A camera looks down through one of four colour filters, and the user changes filter by hand. This part holds and indexes them. Datum: its turning axis, on the deck's upper face.
- The camera's axis is 44 mm behind. There the deck has a 36 mm hole with a felt ring of 46 mm outside diameter, 1.6 high.
- Filters have M35.5 x 0.5 threads, 2.5 long, under a ring 4 high. One must be free to unscrew at the front.
- The lens begins 12.6 mm above the deck. A felt ring round it, 44 mm outside diameter, reaches down to 11.6 mm above the deck. The camera's stand is 71 mm behind the axis.
- Axle 7.94 diameter, with a thrust washer 1.6 high.
- A sprung ball, 5 mm, presses inward from the right with 4 to 7 N, its centre 67.6 mm from the axis when seated.
- Each filter stops within 0.5 mm of the camera's axis, turned by a fingertip without tools.
- No stray light may pass or reflect.
- 250 a year.

Fine threads and exact stops call for machined metal. The wheel is milled from 6061 aluminium, its four filter threads are thread-milled, and it is anodised black against reflections.

The filters sit on a 44 mm radius at 90° steps, so one is under the lens while the opposite one stands at the front. The wheel's radius of 66 mm leaves 5 mm to the camera's stand. With 6 mm of thickness, a filter's ring ends 1 mm below the lens, where the lens's felt brushes it and closes the gap to light.

Four V notches, 1.3 mm deep with flanks at 60° to the radius, receive the ball. It touches both flanks, so the wheel has no free turn at a stop. Climbing out takes 7 x tan 30° = 4 N at the rim, or about 5 N at the finger holes.

These four holes, 16 mm wide, lie between the filters on a 52 mm radius. At a stop they stay 6.5 mm outside the deck's felt ring and let no light into the camera's path.

The model, in CadQuery:

```python
"""Filter wheel. Dialled by its finger holes; the filter that stands at the front unscrews by hand.
The origin is on the turning axis at the wheel's underside, 1.6 mm above the deck; +Y points to the back."""

from math import cos, radians, sin
import cadquery as cq

wheel_r = 66
wheel_t = 6
filter_circle = 44
notch = 1.3
filter_d = 35.5
finger_d, finger_circle = 16, 52
axle_d = 8
notch_flank = 60


def turned(radius, angle):
    return radius * cos(radians(angle)), radius * sin(radians(angle))


filter_places = [turned(filter_circle, a) for a in (90, 180, 270, 0)]
finger_places = [turned(finger_circle, a) for a in range(45, 360, 90)]

wheel = (
    cq.Workplane("XY")
    .circle(wheel_r)
    .pushPoints(filter_places)
    .circle(filter_d / 2)
    .pushPoints(finger_places)
    .circle(finger_d / 2)
    .pushPoints([(0, 0)])
    .circle(axle_d / 2)
    .extrude(wheel_t)
)

notch_cutter = (
    cq.Workplane("XY")
    .polyline([(0, 0), turned(6, -notch_flank), turned(6, notch_flank)])
    .close()
    .extrude(wheel_t)
    .val()
)
notches = (
    cq.Workplane("XY")
    .polarArray(wheel_r - notch, 0, 360, 4)
    .eachpoint(lambda loc: notch_cutter.moved(loc))
)

result = wheel.cut(notches)
```
